A skateboard truck for small children steers when its axle arm tilts on an 8 mm bolt, and a spring element must bring the arm back to the middle. This element sits round the bolt between two parallel seats, 12 mm apart at rest. Both seats have flat floors 19 mm across and lips 2 mm high that flare outward at 15°.

It should be squeezed by 3 to 15% of its free height at rest, so that nothing rattles. At full steer one seat tilts about 18° to the other. Besides that squeeze it carries some 60 N along the bolt. It works at 0 to 40 °C in dust and damp; 200,000 are fitted each year.

A metal spring would need guides and would rattle; a block of polyurethane springs and damps without either. I choose TPU of 80 Shore A, injection moulded.

The free height is 13 mm. In a 12 mm gap that is a squeeze of 1 / 13 = 7.7%, well inside the range asked for. It does not make a seal: at full steer the seats part at one edge by 9.5 × sin 18° = 2.9 mm, so a gap of nearly 2 mm opens there, and dust and damp can reach the bolt. The wide end is 19 mm across and fills its seat, so the lip centres it.

Outside and bore both taper by 1° a side to leave the mould. The bore runs from 8.2 to about 8.7 mm, which clears the bolt even at its narrow end. The wall is about 5 mm, thick enough to work as a spring and thin enough to cool in a reasonable time. Chamfers of 0.4 mm on the outer edges ease it into the seats. The stiffness must be tried with children of the right weight.

The part in OpenSCAD (millimetres):

```openscad
// Barrel bushing.

$fn = 96;

DRAFT = 1;
BUSH_D = 19;
BUSH_BORE = 8.2;
BUSH_CHAMFER = 0.4;
BARREL_H = 12;
PRELOAD = 1;

function slope(angle) = tan(angle);

height = BARREL_H;
tip_d = BUSH_D - 2 * BARREL_H * slope(DRAFT);

top = height + PRELOAD;
bore = BUSH_BORE / 2;
c = BUSH_CHAMFER;

rotate_extrude()
    polygon([
        [bore + top * slope(DRAFT), 0],
        [BUSH_D / 2 - c, 0],
        [BUSH_D / 2, c],
        [tip_d / 2, top - c],
        [tip_d / 2 - c, top],
        [bore, top],
    ]);
```
